Drive-end shield of a small servo motor: it mounts the motor, carries the fixed bearing and closes the front. Datum: mounting face z = 0, z rearward, on the shaft axis.
- Machine: 54 mm square face, four M4 screws on a 63 mm circle, 40 mm bore for a j6 pilot 2.5 mm long.
- Shaft seal 22 x 7 mm, pressed in from the front, just behind z = 0.5.
- Circlip on the shaft at z = 9 to 10, sweeping 18 mm diameter, fitted from the front.
- Bearing outer ring 28 x 8 mm from z = 10, locked by a DIN 472 circlip behind it.
- Housing: end face at z = 7, bore 48.4 H7, sealed by an O-ring 46 x 1.5.
- Four M3 tie rods at (±23.5, ±14.6), ending at z = 2.5, up to 2.4 kN each.
- Winding begins at z = 24 inside 44 mm diameter.
- Bearing load 272 N across, 83 N along; motor torque 4 N m.
- IP65, −20 to 100 °C; 8,000 a year.

One piece has to line up pilot, seal, bearing and housing, so I cast it in A380 and turn the fits. Spigot and bearing seat are cut in one chucking; pilot and seal bore are then turned from that spigot.

- The flange is 7 mm thick. The tie-rod holes stop 6 mm deep, leaving a 1 mm skin, so they need no seal at the mounting face.
- The spigot is 4.5 mm long, with a groove 2 mm wide and 1.15 mm deep for the O-ring. The rods lie outside it.
- Between seal and bearing the bore is 20 mm, which clears the turning circlip by 1 mm and still lets it in from the front.
- The bearing rests on a shoulder 2 mm wide. Its boss, 33.4 mm outside, leaves 2 mm of wall under the circlip groove and ends at z = 21.5, short of the winding.
- Pockets between boss and spigot keep the casting's walls even. Six 2 mm ribs tie the boss to the spigot.

CAD program (CadQuery, mm):

```python
"""Front shield."""

import cadquery as cq

FLANGE, FLANGE_R, FLANGE_T = 54, 5, 7
BOLT_CIRCLE, BOLT_HOLE = 63, 4.5
PILOT_D, PILOT_H = 40, 2.5
RECESS_D, RECESS_FLOOR_D, RECESS_Z, RECESS_BLEND = 34.4, 32, 0.5, 2
STOCK, CAST_R = 0.5, 0.8  # on the cut faces, and in the inside corners, of die castings
LEAD_IN = 0.5
EDGE = 0.3
FRONT_BORE = 48.4
TIE_X = 23.5
TIE_Y = 14.6
TIE_GRIP = 4.5
TIE_PLACES = [(sx * TIE_X, sy * TIE_Y) for sx in (-1, 1) for sy in (-1, 1)]
SPIGOT_L = 4.5
O_GROOVE_W = 2
O_GROOVE_DEEP = 1.15
O_GROOVE_FROM = 1
SEAL_D, SEAL_W, SEAL_WAY_D = 22, 7, 20
SEAL_FLOOR_Z = RECESS_Z + SEAL_W + EDGE
FRONT_BEARING = (12, 17.1, 28)
BEARING_W = 8
FRONT_BEARING_Z = 10
FRONT_BEARING_END = FRONT_BEARING_Z + BEARING_W
BORE_CLIP_T, BORE_CLIP_GROOVE, BORE_CLIP_SLOT = 1.2, 29.4, 1.3  # DIN 472
CLIP_PLAY = 0.05  # so that each circlip snaps in beside the widest bearing
BOSS_D, FRONT_BOSS_END = 33.4, 21.5
FRONT_POCKET_D, FRONT_POCKET_Z, FRONT_RIBS, RIB_W = 43, 4.5, 6, 2


def turned(*points):
    """A half section (radius, z), revolved about z; a third number rounds that corner."""
    corners = [point[:2] for point in points]
    half = cq.Sketch().polygon(corners + corners[:1])
    for r, z, radius in (point for point in points if len(point) == 3):
        half = half.reset().vertices(cq.selectors.NearestToPointSelector((r, z, 0))).fillet(radius)
    return cq.Workplane("XZ").placeSketch(half.reset()).revolve(360, (0, 0, 0), (0, 1, 0))


FRONT_SPIGOT_R, FRONT_SPIGOT_END = FRONT_BORE / 2, FLANGE_T + SPIGOT_L
FRONT_GROOVE_R, FRONT_GROOVE_Z = FRONT_BORE / 2 - O_GROOVE_DEEP, FLANGE_T + O_GROOVE_FROM
BORE_CLIP_END = FRONT_BEARING_END + BORE_CLIP_T + CLIP_PLAY
FRONT_FACE = [(RECESS_D / 2 + EDGE, -PILOT_H), (PILOT_D / 2 - LEAD_IN, -PILOT_H), (PILOT_D / 2, LEAD_IN - PILOT_H), (PILOT_D / 2, 0), (FLANGE * 0.75, 0)]
FRONT_RECESS = [(RECESS_D / 2 + EDGE, -PILOT_H), (RECESS_D / 2 - EDGE / 2, EDGE - PILOT_H), (RECESS_FLOOR_D / 2, RECESS_Z, RECESS_BLEND), (SEAL_D / 2 + EDGE, RECESS_Z),
                (SEAL_D / 2, RECESS_Z + 0.8), (SEAL_D / 2, SEAL_FLOOR_Z), (SEAL_WAY_D / 2, SEAL_FLOOR_Z)]
FRONT_SPIGOT = [(BOSS_D / 2 + 2.5, FRONT_SPIGOT_END), (FRONT_SPIGOT_R - LEAD_IN, FRONT_SPIGOT_END), (FRONT_SPIGOT_R, FRONT_SPIGOT_END - LEAD_IN),
                (FRONT_SPIGOT_R, FLANGE_T), (FLANGE * 0.75, FLANGE_T)]
FRONT_SEAT = [(FRONT_BEARING[2] / 2 + LEAD_IN, FRONT_BOSS_END), (FRONT_BEARING[2] / 2, FRONT_BOSS_END - LEAD_IN), (FRONT_BEARING[2] / 2, FRONT_BEARING_Z),
              (FRONT_BEARING[2] / 2 - 2, FRONT_BEARING_Z), (FRONT_BEARING[2] / 2 - 2.5, FRONT_BEARING_Z - 0.5), (SEAL_WAY_D / 2, FRONT_BEARING_Z - 0.5), (SEAL_WAY_D / 2, SEAL_W)]
FRONT_PARTING = FLANGE_T + 0.7  # the gate lies within this stock


def front_shield_casting():
    """The die casting, with stock on every face that is turned. The die parts at the back of the flange."""
    seal, way, seat, boss = SEAL_D / 2 - STOCK, SEAL_WAY_D / 2 - STOCK, FRONT_BEARING[2] / 2 - STOCK, BOSS_D / 2
    pilot, ring = PILOT_D / 2 + STOCK, FRONT_SPIGOT_R + STOCK
    flange = (
        cq.Workplane("XY", origin=(0, 0, FRONT_PARTING))
        .placeSketch(cq.Sketch().rect(FLANGE, FLANGE).vertices().fillet(FLANGE_R).reset())
        .extrude(-FRONT_PARTING - STOCK, taper=1.5)
        .cut(cq.Workplane("XY").cylinder(3 * FLANGE_T, pilot))
    )
    body = turned((seal, RECESS_Z - STOCK), (RECESS_FLOOR_D / 2 - STOCK, RECESS_Z - STOCK, CAST_R), (RECESS_D / 2 - STOCK, -PILOT_H - STOCK), (pilot, -PILOT_H - STOCK),
                  (pilot + 0.2, -STOCK, CAST_R), (ring + 1.2, -STOCK), (ring + 1.2, FRONT_PARTING), (ring + 0.2, FRONT_PARTING, CAST_R), (ring, FRONT_SPIGOT_END + STOCK),
                  (boss + 0.3, FRONT_SPIGOT_END + STOCK, CAST_R), (boss, FRONT_BOSS_END), (seat, FRONT_BOSS_END),
                  (seat - 0.3, FRONT_BEARING_Z + STOCK, CAST_R), (way, FRONT_BEARING_Z + STOCK), (way - 0.3, FRONT_PARTING), (seal - 0.4, FRONT_PARTING - 1, CAST_R))
    # they leave ribs from the bearing boss to the spigot
    sectors = (
        cq.Sketch()
        .circle(FRONT_POCKET_D / 2)
        .circle(boss + 1.2, mode="s")
        .parray(boss, 0, 360, FRONT_RIBS)
        .rect(boss, RIB_W, mode="s")
        .reset()
        .vertices()
        .fillet(1.4)
        .reset()
    )
    pockets = (
        cq.Workplane("XY", origin=(0, 0, FRONT_SPIGOT_END + STOCK))
        .placeSketch(sectors)
        .extrude(FRONT_POCKET_Z - FRONT_SPIGOT_END - STOCK, taper=3)
        .edges("<Z")
        .fillet(CAST_R)
    )
    return flange.union(body).cut(pockets)


far = FLANGE * 0.75
# grooves for the O-ring and the circlip
grooves = (
    cq.Workplane("XZ")
    .moveTo(FRONT_GROOVE_R, FRONT_GROOVE_Z)
    .rect(3, O_GROOVE_W, centered=False)
    .moveTo(BORE_CLIP_GROOVE / 2 - 3, BORE_CLIP_END - BORE_CLIP_SLOT)
    .rect(3, BORE_CLIP_SLOT, centered=False)
    .revolve(360, (0, 0, 0), (0, 1, 0))
)
shield = (
    front_shield_casting()
    .cut(turned(*FRONT_FACE, (far, -5), (0, -5), (0, SEAL_FLOOR_Z), *FRONT_RECESS[:0:-1]))
    .cut(turned(*FRONT_SPIGOT, (far, FRONT_BOSS_END), (FRONT_SPIGOT[0][0], FRONT_BOSS_END)))
    .cut(turned(*FRONT_SEAT, (0, SEAL_W), (0, FRONT_BOSS_END)))
    .cut(grooves)
)
shield = (
    shield.copyWorkplane(cq.Workplane("YX"))
    .polarArray(BOLT_CIRCLE / 2, 45, 360, 4)
    .cskHole(BOLT_HOLE, BOLT_HOLE + 0.4, 90)
)
# blind tapped holes, M3 x 0.5
back = cq.Workplane("XY", origin=(0, 0, FLANGE_T))
shield = shield.copyWorkplane(back).pushPoints(TIE_PLACES).hole(3, TIE_GRIP + 0.75)
shield = shield.copyWorkplane(back).pushPoints(TIE_PLACES).hole(3 - 0.5, TIE_GRIP + 1.5)

result = shield
```
